- Upper shell of an exoskeleton's backpack; it covers battery and boards and carries the emergency stop.
- Datum: the back plate's rear face, its centre line, and hip-axis level. Depth runs rearward.
- Back plate: four M3 screws come through it from the front, 84 mm each side, at heights 140 and 240.
- Stop button: M16 panel body on the centre line at height 156, facing rearward, 34 mm deep behind its seat. A palm strikes it with up to 250 N.
- Lamp unit in the roof at depth 43: body 28 × 6 × 8 mm, flange 32 × 10.
- Contents reach 80 mm each side, depth 76 and height 253, but only 70 mm each side in front of depth 11 and 40 mm behind depth 65. At heights 138 to 143 they reach only 70 mm each side and about depth 70, and behind depth 62 only 40 mm each side.
- The lower shell's lip ends at height 127.8. Its outer face lies 85 mm each side and at depth 88.
- With the legs upright, handle grips come within 122 mm of the centre line; knuckles need 25 mm.
- Wiped clean. 60 a year, with no money for moulds.

With no mould allowed, I sinter the shell in PA12 and paint it, so ribs and bosses cost no tooling. The walls are 2.5 mm, but thin to about 2 mm at the outer edges of the slanted panels and to 1.7 mm under the seam groove in each side.

The shell is 182 mm wide. Its 10 mm screw bosses, 84 mm out, then merge into the side walls, and the knuckles keep 31 mm. Each boss takes a heat-set M3 insert, because the pack will be reopened. It is 90 mm deep, which leaves the leads room to bend behind the contents. It starts at height 128, just above the lower shell's lip. Its side walls stand 3.5 mm outside that lip, and an open slot there would let water from a wet cloth, or small objects, in to the boards. A ledge 2.5 mm thick therefore runs round inside the bottom edge. At the sides it is 5 mm wide, so it reaches 1.5 mm in over the lip, with a gap of 0.2 mm above it, and still clears the contents by 3.5 mm.

The rear face leans slightly, so the button gets its own flat seat, 36 mm across and 2.5 mm thick. A thin wall alone would give way under a palm. A 5 mm rib therefore runs inside, just under the button, and round both sides to the back plate, which takes the blow. The roof has a 28.4 × 6.4 mm slot for the lamps, and their flange covers its edge.

The part in CadQuery (millimetres):

```python
"""Pack upper. X runs rearward from the hip axis, so the back plate's rear face lies at X = 123; Y runs across from the centre line, and Z up from hip-axis level."""

import cadquery as cq

BEAM_X = (123, 165)
PACK_WALL = 2.5
SIDE_SEAM = (5, 1.2, 0.8)
LIP_LEDGE = (5, 2.5)  # width and thickness; it closes the slot outside the lower shell's lip
LAMPS_X = 166
LAMPS = (28, 6, 8)
PACK_UPPER = [(128, 91, 196, 46, 213), (252, 91, 191, 46, 210), (268, 70, 174, 36, 188)]
UPPER_SCREWS = [(y, z) for y in (-84, 84) for z in (140, 240)]
STOP_BUTTON, STOP_PAD = (213, 0, 156), (36, 2.5)  # between the handles, where either palm strikes it; the flat seat's diameter and wall
STOP_RIB, STOP_RIB_Z = [(BEAM_X[0], 82.5, 0), (183, 82.5, 8), (194, 40, 20)], (138, 143)  # under the button, it carries a palm's blow round to the back plate; one half of its free edge


def block(x, y, z):
    """A box between two values on each axis."""
    return cq.Workplane("XY").box(x[1] - x[0], y[1] - y[0], z[1] - z[0], centered=False).translate((x[0], y[0], z[0]))


def pack_body(rows, inset=0):
    """A faceted body through the rows, open toward the back plate."""
    front = BEAM_X[0] - 5
    sections = []
    for z, side, depth, flat, rear in rows:
        half = [(front, side - inset), (depth - inset / 2, side - inset), (rear - inset, flat - inset / 4)]
        points = [(x, -y) for x, y in half] + half[::-1]
        sections.append(cq.Wire.makePolygon([cq.Vector(x, y, z) for x, y in points], close=True))
    return cq.Workplane(obj=cq.Solid.makeLoft(sections, True))


def disc(x, d, length):
    """A cylinder on the stop button's axis, rearward from x."""
    return cq.Workplane("YZ", origin=(x, *STOP_BUTTON[1:])).circle(d / 2).extrude(length)


low, shoulder, roof = PACK_UPPER
room = [low, (shoulder[0] - 1, *shoulder[1:]), (roof[0] - PACK_WALL, roof[1] + 1.5, roof[2] + 1.5, roof[3], roof[4] + 1.5)]

rib_opening = (
    cq.Workplane("XY")
    .polyline([(x, -y) for x, y, _ in STOP_RIB] + [(x, y) for x, y, _ in STOP_RIB[::-1]])
    .close()
    .extrude(shoulder[0])
    .edges("|Z and (not <X) and (not >X)")
    .fillet(STOP_RIB[1][2])
    .edges("|Z and >X")
    .fillet(STOP_RIB[2][2])
)
rib = (
    pack_body([low, shoulder], PACK_WALL / 2)
    .intersect(block((BEAM_X[0], 300), (-100, 100), STOP_RIB_Z))
    .cut(rib_opening)
)

ledge = (
    pack_body([low, shoulder], PACK_WALL / 2)
    .intersect(block((BEAM_X[0], 300), (-100, 100), (low[0], low[0] + LIP_LEDGE[1])))
    .cut(pack_body([low, shoulder], PACK_WALL + LIP_LEDGE[0]))
)

shell = (
    pack_body(PACK_UPPER)
    .edges()
    .filter(lambda edge: edge.Center().x > BEAM_X[0] and edge.Center().z > low[0] + 1)
    .fillet(2.5)
    .cut(pack_body(room, PACK_WALL))
)

seat = STOP_BUTTON[0] - STOP_PAD[1]
shell = (
    shell.union(disc(seat, STOP_PAD[0], STOP_PAD[1]))
    .cut(disc(seat - 2, STOP_PAD[0] - 6, 2))
    .cut(disc(STOP_BUTTON[0] - 2 * STOP_PAD[1], 16.2, 2 * STOP_PAD[1]))
    .union(rib)
    .union(ledge)
    .cut(
        block(
            (LAMPS_X - LAMPS[0] / 2 - 0.2, LAMPS_X + LAMPS[0] / 2 + 0.2),
            (-LAMPS[1] / 2 - 0.2, LAMPS[1] / 2 + 0.2),
            (roof[0] - 2 * PACK_WALL, roof[0]),
        )
    )
)

inset, width, depth = SIDE_SEAM
seam = [(x - inset + edge, z) for edge, rows in ((0, (low, shoulder)), (-width, (shoulder, low))) for z, _, x, *_ in rows]
for side in (-1, 1):
    shell = shell.cut(
        cq.Workplane("XZ")
        .workplane(offset=side * (low[1] - depth))
        .polyline(seam)
        .close()
        .extrude(side * (depth + 1))
    )

shell = shell.cut(block((100, BEAM_X[0]), (-100, 100), (0, 300)))

# Bosses with pockets for M3 heat-set inserts
back = cq.Workplane("YZ", origin=(BEAM_X[0], 0, 0)).pushPoints(UPPER_SCREWS)
shell = shell.union(back.circle(5).extrude(9)).cut(back.circle(2).extrude(7.5, combine=False))

result = shell
```
